- Job: carries a servo's swing to a 4 mm cross rod that rolls an animatronic head's eyes up and down.
- Datum: servo axis and ear face; outboard is away from the head.
- Horn: top 16.6 mm outboard, its screw 5.4 mm across and 1.4 mm higher. A bonded hub, made separately, holds the lever's root up to about 18 mm from the axis.
- Cross rod: level, 18 mm behind and 44 mm above the axis, ending 15.6 mm outboard. It slides fore and aft on a frame, sloping 5° down rearward. Its links push the eyes 10 mm above their centres.
- The frame tilts 6°, front up, about a point 7 mm ahead of and 21.5 mm above the axis. The eyes should then roll down about as far.
- Servo swing: under 6° each way. Stall: 0.31 N m.
- A 10 N sideways finger push at the tip must not leave it bent.
- Ten a year.

The finger push decides the material. It acts up to 36 mm from the hub, where a slot leaves 6.7 mm of the width: 360 N mm on 1.1 mm³ is about 320 MPa. Soft sheet could stay bent, so I use 1 mm spring strip. The drive itself bends the lever edgewise, at about 10 MPa.

The root lies just above the horn, 17.5 mm outboard, beyond the rod's end. Two bends of 4 mm inside radius bring the tip 5 mm inward, and the rod passes through with 2 mm to spare. The root stops about 4 mm from the axis, clear of the horn's screw.

The rod runs in a slot, since its distance from the axis changes. The slot leans 24° forward from upright, which rolls the eyes down about as far as the frame lifts. Upright, it would roll them more than twice as far.

The slot is milled to 4.05 mm, because play here is multiplied at the eye. It lies at 40° to the strip, so the strip is 11 mm wide and keeps about 1.4 mm of steel beside it.

CAD program (FreeCAD, mm):

```python
"""Left lever. Two bends bring its tip in to the cross rod, and square to it. The middle of that rod's slot lies on the z axis, which points outboard from 17.5 mm off the ear face; x runs up the strip, 16 degrees rearward of upright. The servo's axis is at x = -46.4, y = 5.7."""

import FreeCAD as App
import Part
from FreeCAD import Vector

LEVER_T, HARD_BEND = 1, 4  # the lever stands out free and is of spring strip, which bends to 4 thicknesses
HOLE = 4.3
CLOSE_FIT = 4.05  # milled, where the cross rod runs
LEFT_EYE = (24, 1.9, -4.1)
LEVER_TIP, LEVER_L, LEVER_SLOT, LEFT_LEVER_W = 7, 42, (-10, -26.5), 11
LEVER_KNEES = (-31.5, -16)
LEVER_INSET = 5
LEFT_LEVER_ANGLE = 16


def folded(path, width, t, r):
    """Bent strip, centred on the xz plane. The metal lies to the left of the path."""
    path = [Vector(x, 0, z) for x, z in path]
    ways = [(b - a).normalize() for a, b in zip(path, path[1:])]
    lefts = [Vector(-w.z, 0, w.x) for w in (ways[0], *ways, ways[-1])]
    other = [p + (a + b) * (t / (1 + a.dot(b))) for p, a, b in zip(path, lefts, lefts[1:])]
    section = Part.Face(Part.makePolygon(path + other[::-1] + [path[0]]))
    strip = section.translated(Vector(0, -width / 2, 0)).extrude(Vector(0, width, 0))

    outer, inner = [], []
    for p, q, a, b in zip(path[1:], other[1:], ways, ways[1:]):
        left_turn = a.cross(b).y < 0
        outer.append(p if left_turn else q)
        inner.append(q if left_turn else p)
    for corners, radius in ((outer, r + t), (inner, r)):
        edges = [e for e in strip.Edges
                 if any((e.CenterOfMass - c).Length < 0.001 for c in corners)]
        strip = strip.makeFillet(radius, edges)
    return strip


def pierce(part, place, length, depth, d=HOLE):
    """Slot of that length through the sheet at place."""
    r = d / 2
    a = length / 2 - r
    outline = Part.Wire([
        Part.LineSegment(Vector(-a, -r, -depth), Vector(a, -r, -depth)).toShape(),
        Part.Arc(Vector(a, -r, -depth), Vector(a + r, 0, -depth), Vector(a, r, -depth)).toShape(),
        Part.LineSegment(Vector(a, r, -depth), Vector(-a, r, -depth)).toShape(),
        Part.Arc(Vector(-a, r, -depth), Vector(-a - r, 0, -depth), Vector(-a, -r, -depth)).toShape(),
    ])
    tool = Part.Face(outline).extrude(Vector(0, 0, 2 * depth))
    return part.cut(tool.transformed(place.toMatrix()))


def round_end(part, tip, length, width, depth):
    """Trims the strip to its width and rounds its end at tip."""
    r = width / 2
    outline = Part.Wire([
        Part.LineSegment(Vector(-length, -r, -depth), Vector(tip - r, -r, -depth)).toShape(),
        Part.Arc(Vector(tip - r, -r, -depth), Vector(tip, 0, -depth), Vector(tip - r, r, -depth)).toShape(),
        Part.LineSegment(Vector(tip - r, r, -depth), Vector(-length, r, -depth)).toShape(),
        Part.LineSegment(Vector(-length, r, -depth), Vector(-length, -r, -depth)).toShape(),
    ])
    return part.common(Part.Face(outline).extrude(Vector(0, 0, 2 * depth)))


def lever_holes(part, eye, turn, d, end):
    """The cross rod's slot, and the long slot as far as end."""
    _, upper, lower = eye
    part = pierce(part, App.Placement(Vector(0, 0, 0), App.Rotation(Vector(0, 0, 1), turn)),
                  upper - lower + d, 2 * LEVER_INSET, d)
    return pierce(part, App.Placement(Vector((LEVER_SLOT[0] + end) / 2, 0, 0), App.Rotation()),
                  LEVER_SLOT[0] - end + HOLE, 2 * LEVER_INSET)


LEFT_SLOT_TURN = LEFT_LEVER_ANGLE + LEFT_EYE[0]
slot = CLOSE_FIT

slope = App.Placement(Vector(LEVER_KNEES[1], 0, -LEVER_INSET),
                      App.Rotation(Vector(1, 0, 0), Vector(LEVER_KNEES[1] - LEVER_KNEES[0], 0, -LEVER_INSET)))

# the blank is wider and longer than the lever, and is then trimmed
lever = folded([(-LEVER_L, 0), (LEVER_KNEES[0], 0), (LEVER_KNEES[1], -LEVER_INSET), (LEVER_TIP + 1, -LEVER_INSET)],
               LEFT_LEVER_W + 2, LEVER_T, HARD_BEND * LEVER_T)
lever = round_end(lever, LEVER_TIP, LEVER_L, LEFT_LEVER_W, 2 * LEVER_INSET)
lever = lever_holes(lever, LEFT_EYE, LEFT_SLOT_TURN, slot, LEVER_KNEES[1] - HOLE)
middle = App.Placement(Vector((LEVER_SLOT[1] - LEVER_KNEES[1] - HOLE / 2) / 2, 0, 0), App.Rotation())
lever = pierce(lever, slope * middle, LEVER_KNEES[1] - LEVER_SLOT[1] + HOLE / 2, 2 * LEVER_T)

result = lever.removeSplitter()
Part.show(result)
```
